Two halves of a sheet-aluminium hood meet edge to edge with a 2 mm gap, and must be held flush at four points along the seam. Each half is 2 mm thick and has a 5.5 mm hole 15 mm from the seam's middle at each point. Once the hood is closed, only its outside can be reached. About 100 N may cross a joint when the hood is lifted by one half. The joints get wet. That makes 240 a year.

With no access behind, the part must be nut and backing plate in one. It is a flat strip of 5052 aluminium under both sheets, 50 x 16 x 6 mm, with two M5 threads 30 mm apart.

The thickness follows from the thread. Six millimetres gives M5 more than its own diameter of engagement in soft aluminium, and an M5 x 8 screw through the 2 mm sheet ends flush with the back. Strip this thick also pulls the two sheets into one plane.

Laser cutting gives the outline with 3 mm corners. The threads are tapped afterwards in a jig, and tumbling takes off the burrs. It needs no coating, as it is the same alloy as the hood. The screws are stainless, though, and in a wet thread they would eat into the aluminium and seize, so they go in with medium-strength thread locker, which fills the thread and keeps water out. One half keeps the strip on its own screw while the other half is offered up.

CAD program (build123d, mm):

```python
"""Seam strap."""

from build123d import *

X, Y, Z = Vector(1, 0, 0), Vector(0, 1, 0), Vector(0, 0, 1)
STRAP_T = 6
SEAM_SCREW_X = 15


def at(origin, z=Z, x=None):
    """A place whose z axis points along z."""
    z = Vector(z).normalized()
    return Plane(origin=origin, z_dir=z, x_dir=x or (Y if abs(z.X) > 0.999 else X - z * z.X)).location


def grid(points, z=0, way=Z):
    return [at((x, y, z), way) for x, y in points]


def within(place, places, lift=0):
    return [place * p * Pos(0, 0, lift) for p in places]


def lifted(places, lift):
    return within(Location(), places, lift)


def boss(places, d, length, mode=Mode.ADD):
    with Locations(*places):
        Cylinder(d / 2, length, align=(Align.CENTER, Align.CENTER, Align.MIN), mode=mode)


def bore(places, d, depth):
    boss(lifted(places, -depth), d, depth, Mode.SUBTRACT)


with BuildPart() as part:
    with BuildSketch():
        RectangleRounded(2 * SEAM_SCREW_X + 20, 16, 3)
    extrude(amount=-STRAP_T)
    bore(grid([(-SEAM_SCREW_X, 0), (SEAM_SCREW_X, 0)]), 5, STRAP_T)  # M5

result = part.part
```
